Two flat pouch cells lie one above the other in a drone's battery, and they swell with age. This part fills the space between them.

- Each cell is 35 x 60 mm and 5.9 mm thick. New, they are 7.8 mm apart.
- Each may grow by a tenth in thickness. The pad must give way without pressing hard on them.
- It must hold new cells firmly against the case.
- A circuit board stands 5.1 mm ahead of the cells, across their ends. Until the cells' tabs are welded to it, the pad must hold it in place.
- The tabs run forward at 12.6 mm either side of the middle. Leave them free.
- Up to 60 °C inside the pack. 100,000 a year.

A soft foam sheet does this without any tool but a steel-rule die, since the pad is one flat outline.

It is 10 mm thick. Between new cells it is squeezed to 7.8 mm, by about a fifth, which presses them lightly against the case. When both have grown by 0.59 mm, 6.6 mm remain. The foam is then squeezed by a third, still in its soft range, where a thin hard pad would already be solid.

The body is 26 mm wide, narrower than the cells, so the foam can spread. It stays 4 mm short of the cells at both ends.

From its front a tongue 16 mm wide runs forward to the board, which is glued to its end, and carries it while the tabs are welded. With 8 mm each side of the middle, it leaves the tabs at 12.6 mm free for the welding tool.

The part in CadQuery (millimetres):

```python
"""Cell pad. Taped between the cells; its tongue carries the gauge board, the circuit board ahead of them, while the tabs are welded.
Forward is -y: the cells' front ends lie at CELL_Y and the board's front face at GAUGE_Y. z = 0 is the pad's underside."""

import cadquery as cq

BOARD = 0.8
CELL = (35.0, 60.0, 5.9)
CELL_Y = -13.5
GAUGE_Y = -19.4

FOAM_T = 10.0
FOAM = [(8, GAUGE_Y + BOARD), (8, CELL_Y + 4), (13, CELL_Y + 4), (13, CELL_Y + CELL[1] - 4)]

pad = (
    cq.Workplane("XY")
    .polyline(FOAM + [(-x, y) for x, y in reversed(FOAM)])
    .close()
    .extrude(FOAM_T)
)

result = pad
```
